This is the rotating end of an outrunner motor: it carries the magnet ring and drives a drone's propeller.

Heights run from the bearing's inner ring (20.4 mm over its shoulder), on which the part stands. The shaft is 12 mm with a 4 mm key centred at 10 mm; its nut and washer press down at 20 mm. The propeller hub seats at 17 mm, with a 22 mm pilot bore and four M5 screws on a 32 mm circle. The steel magnet ring, 118 mm inside and 122 outside, weighs 340 g and ends at 12 mm; it may be drilled, and its magnets end at 3 mm and clear the stator by 0.6 mm. Windings reach 7.5 mm between radii 39 and 53 mm, and the fixed bearing housing with its circlip reaches 4 mm between radii 11.8 and 33 mm.

Peak torque is 20 N m. Cooling air must pass, and a key must reach mounting screws at 25 mm radius below. 800 a year.

Magnets only 0.6 mm from a stator must run true, so the bore and the ring's seat are turned in one chucking. 7075 bar gives strong threads for the propeller.

A central boss carries the lift straight from hub to shaft. Its 20 mm nose stands on the bearing's inner ring alone. The web starts at 10 mm, 2.5 mm above the windings.

Six windows from 22 to 55 mm radius let air through and admit the key. The spokes between them are 6 mm wide and 7 mm deep at the root. At 20 N m each sees about 61 N, and 33 mm of lever gives roughly 50 MPa.

The ring is pressed on an 8 mm skirt with 0.06 mm of interference. Heat tightens the press, as the aluminium skirt grows more than the steel ring, but about 44 K of cooling takes all the interference away. Two 3 mm pins, at 169 N each, then take the torque. The keyway is broached.

The part in FreeCAD (millimetres):

```python
"""Motor bell. Heights here are the brief's plus 97 mm: the bearing's inner ring lies at z = 97."""

import math
import FreeCAD as App
import Part
from FreeCAD import Vector

UP = Vector(0, 0, 1)
DOWN = Vector(0, 0, -1)
BOTH = (1, -1)


def rod(at, along, d, length):
    return Part.makeCylinder(d / 2, length, Vector(*at), along)


def polar(radius, degrees):
    return radius * math.cos(math.radians(degrees)), radius * math.sin(math.radians(degrees))


LEAD_IN = 0.5
MOTOR_D, RING_Z, RING_H, RING_BORE = 122, 74, 35, 118
BEARING, BEARING_Z = (15, 32, 9), 88  # 6002, held both ways: it takes the thrust, upright or inverted
CLIP_Z = BEARING_Z + BEARING[2]
BELL_Z, BELL_TOP, BELL_PCD, BELL_PILOT, BELL_PILOT_H = CLIP_Z, 114, 32, 22, 3
BELL_BOSS_Z, BELL_WEB_Z, BELL_RIM_Z, BELL_BOSS_D, BELL_NOSE_D = 103, 107, 110.5, 42, 20
SKIRT_Z, SKIRT_D, SKIRT_BORE, RING_PIN, RING_PIN_Z = 101, RING_BORE + 0.06, 113, (3, 6), 105  # the magnet ring is pressed on the skirt; two pins take its torque
KEY = (4, 10)
BELL_VENTS = (6, 22, 55, 6)
HUB_D = 44
RING_PIN_HOLES = [rod((0, s * SKIRT_D / 2, RING_PIN_Z), Vector(0, -s, 0), RING_PIN[0] - 0.03, 3) for s in BOTH]
HUB_SCREWS = [polar(BELL_PCD / 2, a) for a in range(45, 360, 90)]
# Threads stand at their major diameter
BELL_HOLES = [rod((x, y, BELL_TOP), DOWN, 5, BELL_TOP - BELL_BOSS_Z) for x, y in HUB_SCREWS]


def seat(at, along, d, depth):
    """A bore with a lead-in at its mouth."""
    return [rod(at, along, d, depth), Part.makeCone(d / 2 + LEAD_IN, d / 2, LEAD_IN, Vector(*at), along)]


def spin(profile):
    """Revolves (radius, height) corners about z."""
    points = [Vector(r, 0, z) for r, z in profile]
    half = Part.Face(Part.makePolygon(points + points[:1]))
    return half.revolve(Vector(0, 0, 0), UP, 360)


def slab(x, y, z):
    """A block between two limits on each axis."""
    return Part.makeBox(x[1] - x[0], y[1] - y[0], z[1] - z[0], Vector(x[0], y[0], z[0]))


def vents(count, inner, outer, spoke):
    """Windows between even spokes; one is centred on x."""
    radius = 4.5
    turn = App.Rotation(UP, 180 / count)

    def corner(rim, centre_radius):
        """The rounded corner's points on the spoke, midway and on the rim."""
        offset = spoke / 2 + radius
        along = math.sqrt(centre_radius ** 2 - offset ** 2)
        centre = turn.multVec(Vector(along, -offset, 0))
        on_spoke = turn.multVec(Vector(along, -spoke / 2, 0))
        on_rim = centre * (rim / centre_radius)
        middle = centre + (on_spoke + on_rim - centre * 2).normalize() * radius
        return on_spoke, middle, on_rim

    def flip(points):
        return [Vector(p.x, -p.y, p.z) for p in points]

    a = corner(inner, inner + radius)
    b = corner(outer, outer - radius)
    c, d = flip(b), flip(a)
    window = Part.Face(Part.Wire([
        Part.Arc(a[2], a[1], a[0]).toShape(),
        Part.LineSegment(a[0], b[0]).toShape(),
        Part.Arc(b[0], b[1], b[2]).toShape(),
        Part.Arc(b[2], Vector(outer, 0, 0), c[2]).toShape(),
        Part.Arc(c[2], c[1], c[0]).toShape(),
        Part.LineSegment(c[0], d[0]).toShape(),
        Part.Arc(d[0], d[1], d[2]).toShape(),
        Part.Arc(d[2], Vector(inner, 0, 0), a[2]).toShape(),
    ]))
    return [window.rotated(Vector(0, 0, 0), UP, i * 360 / count) for i in range(count)]


BELL_RECESS = [(BELL_NOSE_D / 2, BELL_BOSS_Z), (BELL_BOSS_D / 2, BELL_BOSS_Z), (BELL_BOSS_D / 2, BELL_WEB_Z), (SKIRT_BORE / 2, BELL_WEB_Z), (SKIRT_BORE / 2, SKIRT_Z)]
BELL_SKIRT = [(SKIRT_D / 2 - LEAD_IN, SKIRT_Z), (SKIRT_D / 2, SKIRT_Z + LEAD_IN), (SKIRT_D / 2, RING_Z + RING_H), (MOTOR_D / 2, RING_Z + RING_H)]
BELL_OVER = [(BELL_PILOT / 2 - 0.02 - LEAD_IN, BELL_TOP + BELL_PILOT_H), (BELL_PILOT / 2 - 0.02, BELL_TOP + BELL_PILOT_H - LEAD_IN), (BELL_PILOT / 2 - 0.02, BELL_TOP), (HUB_D / 2 + 1, BELL_TOP), (MOTOR_D / 2, BELL_RIM_Z)]
BELL_BORE, KEYWAY_TO = 12, 7.8

bell = spin([(0, BELL_Z), (BELL_NOSE_D / 2, BELL_Z), *BELL_RECESS, *BELL_SKIRT, *BELL_OVER[::-1], (0, BELL_OVER[0][1])])
for tool in seat((0, 0, BELL_Z), UP, BELL_BORE, BELL_OVER[0][1] - BELL_Z):
    bell = bell.cut(tool)
bell = bell.cut(slab((0, KEYWAY_TO), (-KEY[0] / 2, KEY[0] / 2), (BELL_Z, BELL_OVER[0][1])))
for window in vents(*BELL_VENTS):
    bell = bell.cut(window.translated(Vector(0, 0, BELL_WEB_Z)).extrude(Vector(0, 0, BELL_TOP - BELL_WEB_Z)))
for hole in BELL_HOLES + RING_PIN_HOLES:
    bell = bell.cut(hole)

result = bell.removeSplitter()
Part.show(result)
```
